A steered wheel turns under a rocking plate in a crossed roller bearing, 165 mm outside and 22 mm high, whose outer ring is fixed by ten M5 screws on a 148 mm circle, starting at 18°; its inner ring, 122 mm across, turns. A gear must be clamped between the outer ring and the plate, centre both, and stay still while a 22-tooth pinion of module 2 walks round it at 132 mm centres, with peak torque of 69 N·m at the pinion. The pinion's teeth lie 7 to 25 mm above the bearing's underside, the plate has a 120.4 mm hole for centring, and cables on a 106 mm holder pass through the middle. Make 80 a year.

At 132 mm centres, module 2 and 22 pinion teeth leave 110 teeth for the ring, a ratio of 5:1.

The ring drops over the bearing like a cap. A 165 mm bore, 14 mm deep, centres it on the outer ring, and a 6 mm web lies between bearing and plate with ten 5.5 mm holes for the screws. A spigot of 120 mm, 4 mm high, finds the plate's hole. Inside 126 mm the web is relieved by 1 mm, so the turning inner ring can't rub, and a 110 mm hole passes the cable holder.

The teeth are 20 mm wide, of which 17 mm mesh. The peak force is 69 / 0.022 = 3.1 kN, about 205 MPa at the tooth root, which suits quenched and tempered 42CrMo4.

The ring is turned, then hobbed. The spigot lies well inside the tooth roots, so the hob runs straight through.

CAD program (FreeCAD, mm):

```python
"""Ring gear; z = 0 is its face against the plate, 28 above the bearing's underside."""

import FreeCAD as App
import Part
from FreeCAD import Vector
import math

CLEAR = {3: 3.4, 4: 4.5, 5: 5.5, 6: 6.6, 8: 9, 10: 11}  # ISO 273, medium
SLEW_OD = 165
SLEW_OUTER_PCD = 148
MODULE = 2
RING_TEETH = 110
RING_W = 20
RING_WEB = 6
BACKLASH = 0.1
RING_PILOT = 120
UP = Vector(0, 0, 1)


def polar(radius, angles):
    return [Vector(radius * math.cos(math.radians(a)), radius * math.sin(math.radians(a)), 0) for a in angles]


def holes(points, d, depth):
    return [Part.makeCylinder(d / 2, depth, point - UP * depth) for point in points]


def lathe_section(points):
    corners = [Vector(x, 0, z) for x, z in points]
    return Part.Face(Part.makePolygon(corners + corners[:1]))


def gear_section(teeth, z):
    """Involute teeth of 20 degrees, the first on +x."""
    pitch_r, pressure = MODULE * teeth / 2, math.radians(20)
    base, tip, root = pitch_r * math.cos(pressure), pitch_r + MODULE, pitch_r - 1.25 * MODULE

    def flank(r, side, k=0):
        roll = math.acos(min(base / r, 1))
        half = (math.pi * MODULE / 2 - BACKLASH) / (2 * pitch_r) + math.tan(pressure) - pressure - math.tan(roll) + roll
        return polar(r, [k * 360 / teeth + side * math.degrees(half)])[0]

    rim = []
    for k in range(teeth):
        rising, falling = [[flank(r, side, k) for r in (root, (root + tip) / 2, tip)] for side in (-1, 1)]
        tip_middle = polar(tip, [k * 360 / teeth])[0]
        root_middle = polar(root, [(k + 0.5) * 360 / teeth])[0]
        rim += [
            Part.Arc(*rising).toShape(),
            Part.Arc(rising[2], tip_middle, falling[2]).toShape(),
            Part.Arc(falling[2], falling[1], falling[0]).toShape(),
            Part.Arc(falling[0], root_middle, flank(root, -1, k + 1)).toShape(),
        ]
    return Part.Face(Part.Wire(rim)).translated(UP * z)


OUTER_SCREWS = polar(SLEW_OUTER_PCD / 2, range(18, 360, 36))
RING_INSIDE = [(RING_PILOT / 2 - 4, 4), (RING_PILOT / 2 - 5, 3), (RING_PILOT / 2 - 5, 1 - RING_WEB), (63, 1 - RING_WEB), (63, -RING_WEB),
               (SLEW_OD / 2, -RING_WEB), (SLEW_OD / 2, 1 - RING_W), (SLEW_OD / 2 + 1, -RING_W)]

gear = gear_section(RING_TEETH, -RING_W).extrude(UP * RING_W)
pilot = Part.makeCylinder(RING_PILOT / 2, 4)
pilot = pilot.makeChamfer(1, [e for e in pilot.Edges if e.BoundBox.ZMin > 3.9])
inside = lathe_section([(0, 4), *RING_INSIDE, (0, -RING_W)]).revolve(Vector(0, 0, 0), UP, 360)

p = gear.fuse(pilot).removeSplitter()
p = p.cut(inside)
p = p.cut(holes(OUTER_SCREWS, CLEAR[5], RING_WEB))

result = p.removeSplitter()
Part.show(result)
```
